Between a robot wheel's inner face and the nearest bearing, this part closes a gap that varies with the frame's tolerances. Take the wheel's face as zero. The bearing is nominally 15.9 mm away; its inner ring, 10.6 mm across, turns with the axle, and the outer ring must not be touched. The wheel's bore is 22.2 mm, and its first 6.7 mm are free. The 7.99 mm axle has a flat, 3.5 mm from its axis and 6 mm long, centred at 10 mm. At stall the wheel can push along the axle with about 18 N. Four a year are needed, each set once during assembly and then fixed.

A solid spacer would have to be cut to suit each gap. This one slides instead: it is pushed against the bearing and locked to the axle with a radial M4 screw.

To leave room for that movement, its 4 mm tail enters the wheel's bore. At 21.5 mm across it clears the bore by 0.35 mm all round, so it doesn't try to centre the wheel. Another 2.7 mm of free depth remains behind the tail.

The other end stands 15.9 mm from the wheel's face and narrows to a 10.6 mm nose, which bears on the inner ring alone.

I turn it from 6061-T6, with nose, outside and bore in one chucking so that the nose runs square to the axle. The wall of 6.75 mm gives the M4 screw ample thread for an 18 N push.

CAD program (build123d, mm):

```python
"""Thrust collar. The wheel's inner face is z = 0; its nose bears on the bearing's inner ring only."""

from build123d import *

HEAD = 18
WALL = 1.5
POST_WIDTH = HEAD + WALL  # width of the frame post that holds the bearing, made of two nested lengths of profile
WIDTH = 500
CORNER_X, INNER_X = WIDTH / 2 - WALL - POST_WIDTH / 2, 145.75
WHEEL_X = (CORNER_X + INNER_X) / 2
BOSS_WIDTH = 28.7
AXLE_D = 8
INNER_RING = 10.6
HOLDER_HEAD = 6.5
NOSE = 0.5
HUB_SCREW_AT = 10
HUB_LENGTH = CORNER_X - WHEEL_X - POST_WIDTH / 2 - HOLDER_HEAD - BOSS_WIDTH / 2
THRUST_D, THRUST_TAIL = 21.5, 4  # the thrust collar slides in and out of the wheel's bore, and so takes up the gap between the bearings
BREAK = 0.4  # chamfer on both ends of the bore and on both outside edges


def screw_hole(d, z):
    """A radial tapped hole, from the axis along +x."""
    return Solid.make_cylinder(d / 2, 20, Plane((0, 0, z), z_dir=(1, 0, 0)))


barrel, nose = THRUST_D / 2, INNER_RING / 2
with BuildPart() as piece:
    with BuildSketch(Plane.XZ) as section:
        Polygon((AXLE_D / 2, -THRUST_TAIL), (barrel, -THRUST_TAIL), (barrel, HUB_LENGTH - NOSE), (nose + NOSE, HUB_LENGTH - NOSE), (nose, HUB_LENGTH), (AXLE_D / 2, HUB_LENGTH), align=None)
        chamfer([v for v in section.vertices() if v.X < nose - 1 or v.X > barrel - 1], BREAK)
    revolve()
    add(screw_hole(4, HUB_SCREW_AT), mode=Mode.SUBTRACT)

result = piece.part
```
